We need the outer half of a toy robot's wheel gearbox. One design serves both sides: 200,000 a year.

Datum: x along the wheel axle from the robot's middle; (y, z) from the axle, mm.
- Lid: closes it at x 24.
- Axle: 3 mm steel. The wheel's hub begins at x 39.8 and its tread, at x 47, carries 3.9 N at 137 rpm.
- Two gears on fixed 2 × 12 pins: at (17.7, −1.3), x 24.4 to 29.2, and at (11.1, 9.3), x 27 to 31.8. Tip radius 10.3. The pins start at x 23.
- Output gear on the axle: radius 12.3, to x 33.1. Motor pinion at (14.5, −13.4), radius 3.1, to x 31.4.
- Robot's base: ribs support the box at z −19 (y −12, 0, 20), with an outer face at x 35.15, and at z 22 (y 6, 20). The side wall, no nearer than x 36.8, has a slot 7.3 wide for the axle's bearing.

Grease must stay in, and nobody will oil it.

The bearings have to run unoiled, so the whole case is moulded in acetal and needs no bushes. It is a tray with 1.6 mm walls, drawn straight off its core, with its outer face at x 35. Flat edges at z −19 and 22 lie on the base's ribs.

The axle's bearing is a boss of 7 mm that passes through the slot in the base and ends 0.4 mm before the hub. The bore, 3.15 mm wide, is 6 mm long. With the axle's inner end held in the lid, the boss carries about 3.9 × (1 + 7.8 / 16) = 5.8 N, or on average 5.8 / (3 × 6) = 0.3 MPa, which is low for acetal.

Posts of 4 mm rise to 0.2 mm from each gear, set its end play and grip its pin in a 1.98 mm bore. Shallow caps close these bores outside, so neither pin nor grease can escape. Two posts in opposite corners, clear of all gears, take the lid's screws.

The part in CadQuery (millimetres):

```python
"""Gearbox case, built along z: the program's z is the brief's x, and its x and y are the brief's y and z."""

import math
import cadquery as cq

DRAFT, PIN_DRAFT = 1.2, 0.6
SMALL_SCREW = dict(d=2.2, long=6.5, head=4.2, high=1.8, pilot=1.7, clear=2.5, boss=4.4, well=4.9)
PIN_PRESS = 1.98
MODULE = 0.5
PINION_TEETH = 10
DRIVE_TEETH = 40
OUTPUT_TEETH = 48
GEAR_LONG = 4.8
PIN_BOSS = 4
AXLE_BORE = 3.15
CASE_OUTLINE = [(-15, -19), (22, -19), (31, -8), (31, 22), (2, 22), (-15, 8)]
CASE_SCREWS = [(-8, -13.8), (25.6, 16.6)]
CASE_WALL, LID_X, CASE_X, CASE_BOSS_D, CASE_BOSS_X = 1.6, 22.4, 35, 7, 39.4
TRAIN_ANGLES = (40, -58, -105)
GEAR_X = (24.4, 27, 29.6)


def toward(start, length, angle):
    return start[0] + length * math.cos(math.radians(angle)), start[1] + length * math.sin(math.radians(angle))


def centres(teeth):
    """From a pinion's axis to that of its wheel."""
    return MODULE * (PINION_TEETH + teeth) / 2


def tan(angle):
    return math.tan(math.radians(angle))


SECOND_GEAR = toward((0, 0), centres(OUTPUT_TEETH), TRAIN_ANGLES[0])
FIRST_GEAR = toward(SECOND_GEAR, centres(DRIVE_TEETH), TRAIN_ANGLES[1])


def post(at, d, start, end, draft):
    """A round boss or hole along z, d across at its start; it narrows by the draft, or widens if that is negative."""
    long = end - start
    return cq.Workplane(obj=cq.Solid.makeCone(d / 2, d / 2 - long * tan(draft), long, cq.Vector(*at, start)))


def lead_in(at, d, mouth, size):
    """The chamfer of a hole that runs up from its mouth."""
    return post(at, d + 2 * size + 0.2, mouth - 0.1, mouth + size + 0.1, 45)


rim, floor = LID_X + CASE_WALL, CASE_X - CASE_WALL
base = cq.Workplane("XY", origin=(0, 0, rim))

case = base.polyline(CASE_OUTLINE).close().extrude(CASE_X - rim, taper=DRAFT)
case = case.cut(base.polyline(CASE_OUTLINE).close().offset2D(-CASE_WALL).extrude(floor - rim, taper=DRAFT))
case = case.union(post((0, 0), CASE_BOSS_D, floor, CASE_BOSS_X, DRAFT))
for at, gear in ((FIRST_GEAR, 0), (SECOND_GEAR, 1)):
    mouth = GEAR_X[gear] + GEAR_LONG + 0.2
    case = case.union(post(at, PIN_BOSS, mouth, floor + 0.5, -DRAFT))
    case = case.union(post(at, PIN_BOSS + 0.6, CASE_X, CASE_X + 1.2, 10))
    case = case.cut(base.center(*at).circle(PIN_PRESS / 2).extrude(CASE_X - rim))
    case = case.cut(lead_in(at, PIN_PRESS, mouth, 0.3))
for at in CASE_SCREWS:
    case = case.union(post(at, SMALL_SCREW["boss"], rim, floor + 0.5, -0.6))
    case = case.cut(post(at, SMALL_SCREW["pilot"], rim, floor, PIN_DRAFT))
case = case.cut(base.circle(AXLE_BORE / 2).extrude(CASE_BOSS_X - rim))

result = case
```
